This is the lower half of a removable drone battery's case; the upper half is welded on. Datum: pack centre on the seam, y toward the socket, z up, mm. Twelve pouch cells, each 59 × 130 × 6.1 and 99 g, are stacked about (-1.5, -7, 0), on a foam pad 4.9 thick when squeezed. A 1.6 mm board stands across the front from y 64, down to z -41.3. A 10.3 × 28.7 socket passes the front wall at x -11.6, and a 4.6 × 2.6 keypad lead the rear wall at x 2, both centred on the seam. The bay is 94 high about z 0, with a wall at x -34.6. On its floor a 3 mm wide rail at x -20.6 rises to z -43 and a runner at x 7.4 to z -45; with the pack home, both run from y -66 to 74. The pack must enter socket first. The case must resist fire. 40,000 a year.

Lithium cells call for a flame-retardant plastic, and a welded box needs one that welds well: polycarbonate, V0 grade, injection moulded with 1.5 mm walls. The half is 68 × 154 mm and 45 mm deep, so it rests on the runner at z -45.

A groove 3.4 mm wide and 2 mm deep takes the rail. It is closed over the last 8 mm at the rear, so a pack pushed in tail first stops at once. Inside, eight long ribs end at z -41.5. The half stack is 36.6 mm, which leaves the pad its 4.9 mm. Short wall ribs stand 0.2 mm off the lowest cell's edges and, by their draft, 0.5 mm off at their upper ends at z -10, so a jolt sideways or fore and aft can shift the cells, and strain their tabs, no further than that. Pairs of lugs on the floor leave a 1.8 mm slot for the board.

The seam carries a lip 0.7 mm high that centres the upper half for welding. Socket and keypad lead pass through notches in the seam, which the mould's core forms without slides.

The model, in CadQuery:

```python
"""Battery lower case."""

import math
import cadquery as cq

DRAFT, LEAST_DRAFT, SHUT_OFF = 1.0, 0.6, 3.0  # the last where a mould's steel shuts on steel
RIB_ROOT = 0.6  # radius at the foot of ribs and bosses; walls meet in a radius of half their thickness or more
FRAME_TOP = 287
DECK_BOTTOM = 381
PACK = (68, 154, 90)
PACK_X = 40.6
PACK_WALL = 1.5
PACK_CHAMFER = 7
RAIL_X = 20
RAIL_WIDTH = 3
RAIL_HEIGHT = 4
CONTACT_X = 29
CELL = (59, 130, 6.1)
CELL_Y = -7
CELL_X = -1.5
PACK_BOARD_Y = 64
SIDES = (-1, 1)


def tan(degrees):
    return math.tan(math.radians(degrees))


def outline(level, corners, radius=0):
    """The edges, in order, of a closed outline through corners (x, y), rounded by radius."""
    points = [cq.Vector(x, y, level) for x, y in corners]
    bends = []
    for before, corner, after in zip(points[-1:] + points[:-1], points, points[1:] + points[:1]):
        back, on = (before - corner).normalized(), (after - corner).normalized()
        half = back.getAngle(on) / 2
        reach = radius / math.tan(half)
        middle = corner + (back + on).normalized() * (radius / math.sin(half) - radius)
        bends.append((corner + back * reach, middle, corner + on * reach))
    edges = []
    for bend, following in zip(bends, bends[1:] + bends[:1]):
        if radius:
            edges.append(cq.Edge.makeThreePointArc(*bend))
        edges.append(cq.Edge.makeLine(bend[2], following[0]))
    return edges


def blend(*sections, radius=0):
    """A ruled loft through (level, corners) sections with like edges; flat walls stay flat."""
    rims = [outline(level, corners, radius) for level, corners in sections]
    faces = [cq.Face.makeFromWires(cq.Wire.assembleEdges(rim)) for rim in (rims[0], rims[-1])]
    for low, high in zip(rims, rims[1:]):
        for a, b in zip(low, high):
            if a.geomType() == "LINE":
                ring = [a.startPoint(), a.endPoint(), b.endPoint(), b.startPoint()]
                faces.append(cq.Face.makeFromWires(cq.Wire.makePolygon(ring, close=True)))
            else:
                faces.append(cq.Face.makeRuledSurface(a, b))
    return cq.Workplane(obj=cq.Solid.makeSolid(cq.Shell.makeShell(faces)).fix())


def slab(width, height, start, end, at=((0, 0),), draft=DRAFT):
    """Blocks along z. They have their size at the start, and narrow by the draft toward the end."""
    return (
        cq.Workplane("XY", origin=(0, 0, start))
        .pushPoints(list(at))
        .rect(width, height)
        .extrude(end - start, taper=draft)
    )


def span(u0, u1, v0, v1, start, end, draft=DRAFT):
    return slab(abs(u1 - u0), abs(v1 - v0), start, end, [((u0 + u1) / 2, (v0 + v1) / 2)], draft)


def rectangle(u0, u1, v0, v1):
    return [(u0, v0), (u1, v0), (u1, v1), (u0, v1)]


def roots(body, below):
    """The sharp inside corners below a level."""
    solid = body.solids().val()
    found = []
    for edge in solid.Edges():
        if edge.Center().z > below:
            continue
        faces = edge.ancestors(solid, "Face").Faces()
        if len(faces) != 2:
            continue
        middle = edge.positionAt(0.5)
        first, second = [face.normalAt(middle) for face in faces]
        if first.cross(second).Length > 0.7 and solid.isInside(middle + (first - second) * 0.01):
            found.append(edge)
    return found


CONTACT_WINDOW = (11, 29)
SPINE_HEIGHT = DECK_BOTTOM - FRAME_TOP
SOCKET_X, KEYPAD_X, SEAM_STEP, PACK_SEAM = CONTACT_X - PACK_X, 2, 0.7, 60
GROOVE_X, GROOVE_DEPTH, GROOVE_END = RAIL_X - PACK_X, RAIL_HEIGHT - (SPINE_HEIGHT - PACK[2]) / 2, 8 - PACK[1] / 2
PLAN_RADIUS = 1


def pack_plan(inset=0.0, outer=0.0):
    """A pack's corners from above; its chamfered side, +x, is drawn in by outer."""
    x, y, c = PACK[0] / 2 - inset, PACK[1] / 2 - inset, 5 - inset * 0.6
    return [(-x, -y), (x - outer - c, -y), (x - outer, c - y), (x - outer, y - c), (x - outer - c, y), (-x, y)]


def seam_step(inset):
    return cq.Workplane("XY").polyline(pack_plan(inset)).close().extrude(SEAM_STEP).edges("|Z").fillet(PLAN_RADIUS)


def pack_notches():
    """Half of the openings for the socket and for the keypad's lead."""
    front, top, half = PACK[1] / 2, CONTACT_WINDOW[1] / 2, CONTACT_WINDOW[0] / 2 - 0.3

    def notch(grow, back, mouth):
        return rectangle(SOCKET_X - half - grow, SOCKET_X + half + grow, front - back, front + mouth)

    lean = top * tan(SHUT_OFF)  # the socket's opening has a rebate for the sealant, whose sides lean
    return [
        blend((1, notch((top + 1) * tan(DRAFT), 3, 0.1)), (-top, notch(0, 3, 0.1))),
        blend((0, notch(lean, 0.75, 0.3 + lean)), (-top, notch(0, 0.55, 0.3))),
        slab(5, 4, 2, -1.5, [(KEYPAD_X, 1 - front)]),
    ]


def cell_stops():
    """Ribs on the case's walls that hold the cells sideways, behind and at their front corners"""
    x, y = PACK[0] / 2 - 1.2, PACK[1] / 2 - 1.2
    left, right = [CELL_X + s * (CELL[0] / 2 + 0.1) for s in SIDES]
    front, rear = CELL_Y + CELL[1] / 2 + 0.1, CELL_Y - CELL[1] / 2 - 0.1
    return (
        [(right, x, v - 1, v + 1) for v in (-60, -7, 46)]
        + [(left, -x, rear, rear + 2), (left, -x, front - 2, front + 1.5)]
        + [(u - 1, u + 1, rear, -y) for u in (-12, 14)]
        + [(flank - 2.8 * s, s * x, front, front + 2) for s, flank in zip(SIDES, (left, right))]
    )


top, wall = PACK[2] / 2, PACK_WALL
case = blend(
    (0, pack_plan()),
    (PACK_CHAMFER - top, pack_plan(0.45)),
    (-top, pack_plan(0.55, PACK_CHAMFER - 2)),
    radius=PLAN_RADIUS,
)
# a stepped seam sets the halves to each other for welding
case = case.union(seam_step(0.8)).cut(seam_step(wall))

room = blend(
    (0, pack_plan(wall)),
    (PACK_CHAMFER + 0.5 - top, pack_plan(wall + 0.45)),
    (wall - top, pack_plan(wall + 0.55, PACK_CHAMFER - 2.7)),
    radius=PLAN_RADIUS,
)
case = case.cut(room.faces("<Z").edges().fillet(wall / 2))

skin = blend(
    (0, pack_plan(0.7)),
    (PACK_CHAMFER + 0.2 - top, pack_plan(1.1)),
    (0.8 - top, pack_plan(1.15, PACK_CHAMFER - 2.3)),
    radius=PLAN_RADIUS,
)
for stop in cell_stops():
    case = case.union(span(*stop, 1 - top, -10, LEAST_DRAFT).intersect(skin))
case = case.newObject(roots(case, -5)).fillet(RIB_ROOT)

groove_floor = wall + GROOVE_DEPTH - top
case = case.union(slab(RAIL_WIDTH + 3.4, PACK[1] - 2.6, 1 - top, groove_floor, [(GROOVE_X, 0)]))
case = case.union(
    slab(1.4, CELL[1] - 6, 1 - top, groove_floor, [(x, CELL_Y) for x in range(-12, 24, 5)], LEAST_DRAFT)
)  # press the cells' pads
case = case.cut(
    span(
        GROOVE_X - RAIL_WIDTH / 2 - 0.2,
        GROOVE_X + RAIL_WIDTH / 2 + 0.2,
        GROOVE_END,
        PACK[1],
        -top,
        GROOVE_DEPTH - top,
    )
)  # shut behind, so the pack goes in socket first
case = case.union(
    slab(8, 1.5, 1 - top, 6 - top, [(x, PACK_BOARD_Y + 0.8 + s * 1.65) for s in SIDES for x in (-11, 18)])
)  # board slots
case = case.cut(
    blend(
        *[
            (z, rectangle(PACK[0] / 2 - depth, PACK[0], PACK_SEAM - half, PACK_SEAM + half))
            for z, depth, half in ((0, 0.3, 0.5), (-top, 0.85, 0.9))
        ]
    )
)  # seam line
for opening in pack_notches():
    case = case.cut(opening)

result = case
```
